- An air union sits behind a robot's gripper. This part keeps the union's outer ring from turning with the tool, and steadies the hoses that lead to it.
- Datum: the flat top of the wrist's gear cover; x runs toward the tool from the wrist centre, z across.
- The top is flat up to x = 50 and z = ±39. It may be drilled and tapped.
- Keep open: a plug, 25 mm across, at (8, 0), and 10 mm screw pockets at (22, ±39) and (64, ±40).
- The ring's pin, 10 mm across, stands up at x = 188.5, z = 0, to 8 mm above the datum.
- A hose clamp, 20 mm along x, 42 mm across and 25 mm high, has two M5 screws 28 mm apart.
- Allow 5 N m of drag about the tool's axis, 105 mm below the pin's engaged part.
- Oil mist and hose rub. 800 a year.

The ring needs holding in one direction only. A fork does that and leaves the pin free lengthwise, so it cannot strain the union's bearings. The slot is 10.3 mm wide and open at the front.

A flat 5 mm strap on the cover's top meets the pin 0 to 5 mm above the datum, so no bend is needed. It is laser-cut from stainless 304, which needs no paint where hoses rub, and tumbled.

Drag puts 5 / 0.105 = 48 N on one tine. At 7.85 mm wide it sees about 48 × 8.5 / 51 = 8 MPa.

The foot is 82 mm wide, with M5 screws at (41, ±34.5), far apart to resist the sideways pull. It starts at x = 30, clear of the plug, and its sides taper past the screw pockets. The clamp's M5 threads are cut in the strap at x = 132, so no nuts are needed underneath.

CAD program (CadQuery, mm):

```python
"""Torque strap, drawn flat: x is the brief's, y runs across (the brief's z), and z is the height above the gear cover's top."""

import cadquery as cq

CLEARANCE = {3: 3.4, 4: 4.5, 5: 5.5, 6: 6.6, 8: 9, 10: 11, 12: 13.5, 16: 17.5, 20: 22}
WRIST_CLAMP_SPREAD = 28
TORQUE_PIN_D = 10
STRAP_THICK, STRAP_CLAMP_AT, STRAP_SLOT = 5, (132, 0), TORQUE_PIN_D + 0.3  # a fork on the gear cover that only keeps the union's ring from turning
STRAP_SIDE = [(30, -41, 4), (50, -41, 4), (90, -22, 20), (146, -22, 10), (165, -13, 10), (197, -13, 3), (197, -STRAP_SLOT / 2, 1), (180, -STRAP_SLOT / 2, 2)]
STRAP_SCREW_D, STRAP_SCREW_SPOTS = 5, [(41, -34.5), (41, 34.5)]

STRAP_OUTLINE = STRAP_SIDE + [(u, -v, radius) for u, v, radius in STRAP_SIDE[::-1]]
STRAP_CLAMP_SCREW_D = 5

strap = cq.Workplane("XY").polyline([(u, v) for u, v, radius in STRAP_OUTLINE]).close().extrude(STRAP_THICK)
for u, v, radius in STRAP_OUTLINE:
    strap = strap.edges(cq.selectors.NearestToPointSelector((u, v, STRAP_THICK / 2))).fillet(radius)

strap = (
    strap.copyWorkplane(cq.Workplane("XY", origin=(0, 0, STRAP_THICK)))
    .pushPoints(STRAP_SCREW_SPOTS)
    .hole(CLEARANCE[STRAP_SCREW_D])
)
strap = (
    strap.copyWorkplane(cq.Workplane("XY", origin=(*STRAP_CLAMP_AT, STRAP_THICK)))
    .pushPoints([(0, WRIST_CLAMP_SPREAD / 2), (0, -WRIST_CLAMP_SPREAD / 2)])
    .hole(STRAP_CLAMP_SCREW_D)
)

result = strap
```
